Four equal pillars hold two steel plates apart in the base of a serving robot. We need 4,800 a year.

Requirements for one pillar, measured along its axis from the top face of the lower plate:

- The upper plate's underside lies at 102 mm.
- The lower plate is 6 mm thick, the upper one 4 mm. Both have a 10 mm hole on the axis, and these holes must locate the plates to each other.
- M6 × 16 flanged screws come in from outside both plates.
- A mast leans on the upper plate. In the worst case that pushes the plate sideways with 1,200 N, shared by the four pillars.
- Circuit boards and cables surround it, but nothing stands within 20 mm of the axis.
- Indoors, dry.

Each pillar takes 300 N sideways. Clamped at both ends it bends with 300 × 51 = 15.3 N m. In an 18 mm bar with an M6 thread that is about 27 MPa, so 6061-T6 aluminium is ample, and it turns fast from bright bar.

The joint matters as much as the bar. The plate bears on a ring 18 mm across outside and 10 mm inside, with an area of 176 mm² and a section modulus of 518 mm³. To keep its edge from opening, the screw must clamp with 15,300 × 176 / 518 = 5,200 N. Tightened to 8 N m, an M6 gives about 8 / (0.2 × 0.006) = 6,700 N, so the joint stays shut, but the screws need that torque.

A spigot at each end, 9.9 mm across and 3 mm long, centres the plates in their 10 mm holes. It is shorter than the thinner plate, so the screw's flange clamps the plate and never lands on the spigot. The shoulders are 102 mm apart.

The threads are 17 mm deep. The upper screw reaches 15 mm into its thread, the lower one 13 mm. Both ends are the same, so the post can't be fitted the wrong way up. Small chamfers lead the spigots in.

CAD program (CadQuery, mm):

```python
"""Upper post."""

import cadquery as cq

WALL = 3
PITCH = {3: 0.5, 4: 0.7, 5: 0.8, 6: 1}
SHELL_TOP = 305
MIDDLE_Z = 190
MIDDLE_T = 6
TOP_T = 4
TOP_Z = SHELL_TOP - WALL - TOP_T
FLOOR_2 = MIDDLE_Z + MIDDLE_T
POST_D, POST_THREAD = 18, (6, 17, 21)  # thread, its depth, drilled depth
POST_SPIGOT = (9.9, 3)


length = TOP_Z - FLOOR_2
below = POST_SPIGOT[1]

d, above = POST_SPIGOT
thread, depth, drilled = POST_THREAD
drill = thread - PITCH[thread]

result = (
    cq.Workplane("XY")
    .circle(POST_D / 2)
    .extrude(length)
    .faces(">Z")
    .workplane()
    .circle(d / 2)
    .extrude(above)
    .faces("<Z")
    .workplane()
    .circle(d / 2)
    .extrude(below)
    .faces("<Z or >Z")
    .edges()
    .chamfer(0.5)
    .faces(">Z")
    .workplane()
    .cboreHole(drill, thread, depth, drilled)
    .faces("<Z")
    .workplane()
    .cboreHole(drill, thread, depth, drilled)
)
```
